A side door of a storage cabinet swings on a vertical hinge and must stop at 100°, before it strikes the corner post. We need the link that stops it, one at the door's foot and one at its head; 600 a year.

Take the hinge axis as datum. The door carries a 6 mm shoulder pin 138.6 mm from it. A second 6 mm pin is fixed to the frame, 138.7 mm from it. The pins are 32.2 mm apart with the door shut and 231.7 mm apart at 100°. Each leaves 4 mm of free shoulder for the link.

Someone may pull the open door with 100 N at its edge, 469 mm from the hinge. The two links share that at a lever of 76 mm, so each sees about 310 N. With the door shut, turning machinery begins 290 mm from the door's pin, along the line through both pins. The air inside is dry.

The distance between the pins changes by almost 200 mm, so a flat link with a hole at one end and a long slot does the job without a second joint. I cut it by laser from 3 mm stainless 304 and tumble it. It needs no coating that would rub off in the slot, and leaves 1 mm of play on the 4 mm shoulder.

Hole and slot are 6.3 mm wide. The slot's inner end lies 3 mm short of the shut position, so the link never holds the door off its seals. The outer end is centred at 231.6 mm, half the play short of the pin distance, which makes up for the play in the slot. That in the hole adds another 0.15 mm, so the door stops at 100.1°.

The strip is 16 mm wide. Beside the slot 9.7 × 3 = 29 mm² remain, and 310 N give 11 MPa. Its tail ends 240 mm from the door's pin, 50 mm short of the machinery.

The model, in CadQuery:

```python
"""Door stay. The origin is the centre of the hole for the door's pin, not the hinge axis; the slot runs along +x.
The points from which its length is worked out are in the cabinet's plan."""

import math
import cadquery as cq


def local(at, angle, u, t=0):
    """The point u along the direction angle from at, and t to the left of it."""
    c, s = math.cos(math.radians(angle)), math.sin(math.radians(angle))
    return (at[0] + u * c - t * s, at[1] + u * s + t * c)


def heading(a, b):
    return math.degrees(math.atan2(b[1] - a[1], b[0] - a[0]))


SKIN_T = 1.2
SIDE_CORNER = (192, 490)
TRIM_AT, TRIM_ANGLE = (493, 268), 37
TRIM_HALF = 21.5


def trim(u, t):
    return local(TRIM_AT, TRIM_ANGLE, u, t)


TUBE_D = 10
DOOR_AIM = trim(-9, TRIM_HALF)
DOOR_WAY = heading(DOOR_AIM, SIDE_CORNER)
PIVOT = local(DOOR_AIM, DOOR_WAY, 11.5, SKIN_T + TUBE_D / 2)
RIB_W = 22
DOOR_SWING = 100
STAY_W = 16
STAY_T = 3
STAY_PLAY = 0.3
SHOULDER_D = 6
STAY_PIN, STAY_GUIDE = local(DOOR_AIM, DOOR_WAY, 150, SKIN_T + RIB_W / 2), local(DOOR_AIM, DOOR_WAY, 145, 44)  # the door's pin and the frame's, with the door shut

swung = local(PIVOT, heading(PIVOT, STAY_PIN) - DOOR_SWING, math.dist(PIVOT, STAY_PIN))
start, end = math.dist(STAY_PIN, STAY_GUIDE) - 3, round(math.dist(swung, STAY_GUIDE) - STAY_PLAY / 2, 2)

result = (
    cq.Workplane("XY")
    .moveTo(end / 2, 0)
    .slot2D(end + STAY_W, STAY_W)
    .moveTo((start + end) / 2, 0)
    .slot2D(end - start + SHOULDER_D + STAY_PLAY, SHOULDER_D + STAY_PLAY)
    .moveTo(0, 0)
    .circle((SHOULDER_D + STAY_PLAY) / 2)
    .extrude(STAY_T)
)
```
